On the side of a robot's arm, a cable conduit must be tied down just before it fans out to the motors. Design the bracket that it is tied to.
- Two M6 fixings, at (−73, 90) and (54, 98) mm on the arm's side. Spacers hold the bracket 25 mm off the casting there.
- The conduit, 36 mm across, lies against the bracket's outer face and runs along x at height 124. Cable ties go round both at x = −56 and x = 36.
- About 30 N in any direction when the arm jerks.
- Ties must not be cut by edges.
- 1,500 a year, in a dusty workshop.

A flat plate does this job, since the spacers already leave room behind it for the ties. I cut it by laser from 5 mm S235, tumble it so that its edges don't cut the ties, and paint it.

It is a bar 12 mm high, centred on the conduit's line, with a leg 16 mm wide down to each fixing. Between the legs 111 mm of bar are free, and both ties fall within that. Each leg ends round a 6.6 mm hole.

If one leg took the whole 30 N square to the plate, 34 mm from its screw, it would bend with 1.0 N m. On a section of 16 × 5 that is 15 MPa, far below what the steel bears.

The part in FreeCAD (millimetres):

```python
"""Tie rail."""

import math

import FreeCAD as App
import Part
from FreeCAD import Vector

CLEAR = {3: 3.4, 4: 4.5, 5: 5.5, 6: 6.6, 8: 9, 10: 11, 12: 13.5, 16: 17.5, 20: 22}
TIE_POSTS = ((-73, 90), (54, 98))
RAIL_Z = 124
RAIL_PLATE = 5


def outline(points):
    """A face through (x, y) corners; the third number rounds that corner."""
    corners = [Vector(x, y, 0) for x, y, r in points]
    arcs = []
    for i, corner in enumerate(corners):
        r = points[i][2]
        back = (corners[i - 1] - corner).normalize()
        ahead = (corners[(i + 1) % len(corners)] - corner).normalize()
        half = back.getAngle(ahead) / 2
        reach = r / math.tan(half)
        middle = corner + (back + ahead).normalize() * (r / math.sin(half) - r)
        arcs.append((corner + back * reach, middle, corner + ahead * reach))
    edges = []
    for arc, following in zip(arcs, [*arcs[1:], arcs[0]]):
        edges.append(Part.Arc(*arc).toShape())
        edges.append(Part.LineSegment(arc[2], following[0]).toShape())
    return Part.Face(Part.Wire(edges))


(a, low_a), (b, low_b) = TIE_POSTS
face = outline([(a - 8, low_a - 8, 6), (a + 8, low_a - 8, 6), (a + 8, RAIL_Z - 6, 4), (b - 8, RAIL_Z - 6, 4), (b - 8, low_b - 8, 6), (b + 8, low_b - 8, 6),
                (b + 8, RAIL_Z + 6, 8), (a - 8, RAIL_Z + 6, 8)])
rail = face.extrude(Vector(0, 0, RAIL_PLATE))
for x, y in TIE_POSTS:
    rail = rail.cut(Part.makeCylinder(CLEAR[6] / 2, RAIL_PLATE, Vector(x, y, 0)))

result = rail
Part.show(result)
```
